Design the cross member that carries the tail caster of a wall-climbing robot. Measure from the swivel axis and from the member's underside.

- The side plates' inner faces stand 87 mm to either side. Each has 9 mm holes 23 mm before and behind the axis, and 6.1 mm dowel holes at 34 mm, all 8 mm up.
- The caster housing comes from below. It has a 48 mm spigot, 3 mm high, and four 6.6 mm holes on a 68 mm circle at 45°.
- Its spindle's screw head reaches 11.4 mm up. A 48 mm rubber cap, 7 mm deep with a 1.5 mm top, closes the opening from above.
- A cable clamp hangs below, 63 mm to the right and 12 mm behind the axis, with two M6 screws 26 mm apart across the robot.
- The handle's stays begin 19 mm up.

When the tail wheels hit a step, 645 N m about the cross axis must reach the side plates. Expect spray and salt. Yearly need: 60.

A plain rectangle, 174 × 84 × 16 mm, does this job. It is milled from 6061 plate on both sides, with the edge holes drilled in a jig. The dowel holes are then reamed to 6 H7, to grip m6 dowels.

One 48.05 mm bore runs right through. It centres the housing's spigot below and takes the rubber cap above. The spindle's screw head ends at 11.4 mm and the cap's top begins at 14.5 mm, so 16 mm of thickness leaves room between them.

The step's moment would make screws in clearance holes slip. Each side edge therefore has two 6 mm dowel holes, 68 mm apart, outside the two M8 threads. Each dowel carries 645 N m / 2 / 68 mm = 4.7 kN, and the screws only hold the joint shut. The dowel holes are 14 mm deep.

Six M6 threads go right through: four for the housing and two for the cable clamp. Both bolt on from below, so neither needs nuts.

The part in build123d (millimetres):

```python
"""Tail plate."""

from math import cos, radians, sin
from build123d import *

LEAD = 0.5                          # lead-in chamfer of seats and spigots
PITCH = {3: 0.5, 4: 0.7, 5: 0.8, 6: 1, 8: 1.25, 10: 1.5, 12: 1.75}
PLATE_X = 87
TAIL_T = 16
TAIL_HALF = 42
TAIL_BOLT = 23
TAIL_DOWEL = 34
TETHER_CLAMP_AT = (-63, 12)
TETHER_CLAMP_BOLT = 13
CASTER_PILOT = 48
CASTER_PCD = 68
PX = (1, 0, 0)
PY = (0, 1, 0)
PZ = (0, 0, 1)
NZ = (0, 0, -1)
ON_FLOOR, HANGING = (Align.CENTER, Align.CENTER, Align.MIN), (Align.CENTER, Align.CENTER, Align.MAX)


def facing(at, normal, x=None):
    """The place at a point whose z looks along the normal."""
    return Plane(origin=at, z_dir=normal, x_dir=x or (PY if abs(normal[0]) > 0.9 else PX if normal[0] == 0 else None)).location


def circle_of(pcd, count, start=0):
    return [(pcd / 2 * cos(radians(start + 360 * k / count)), pcd / 2 * sin(radians(start + 360 * k / count))) for k in range(count)]


def holes(points, normal, d, depth, lead=0):
    """Flat-bottomed holes from points of a face that looks along the normal, with a lead-in chamfer."""
    with Locations(*[facing(point, normal) for point in points]):
        Cylinder(d / 2, depth, align=HANGING, mode=Mode.SUBTRACT)
        if lead:
            Cone(d / 2, d / 2 + lead, lead, align=HANGING, mode=Mode.SUBTRACT)


def tapped(points, normal, d, engaged):
    """Blind metric threads that take a screw so deep, with room for the tap."""
    holes(points, normal, d, engaged + 3.5 * PITCH[d])


CASTER_BOLTS = circle_of(CASTER_PCD, 4, 45)
TETHER_CLAMP_SCREWS = [(TETHER_CLAMP_AT[0] + side * TETHER_CLAMP_BOLT, TETHER_CLAMP_AT[1]) for side in (1, -1)]

with BuildPart() as plate:
    Box(2 * PLATE_X, 2 * TAIL_HALF, TAIL_T, align=ON_FLOOR)
    holes([(0, 0, 0)], NZ, CASTER_PILOT + 0.05, TAIL_T, LEAD)
    holes([(x, y, 0) for x, y in CASTER_BOLTS + TETHER_CLAMP_SCREWS], NZ, 6, TAIL_T)
    holes([(0, 0, TAIL_T)], PZ, CASTER_PILOT + 0.05, 1, LEAD)
    for side in (1, -1):
        tapped([(side * PLATE_X, y, TAIL_T / 2) for y in (-TAIL_BOLT, TAIL_BOLT)], (side, 0, 0), 8, 17)
        holes([(side * PLATE_X, y, TAIL_T / 2) for y in (-TAIL_DOWEL, TAIL_DOWEL)], (side, 0, 0), 6, 14)

result = plate.part
```
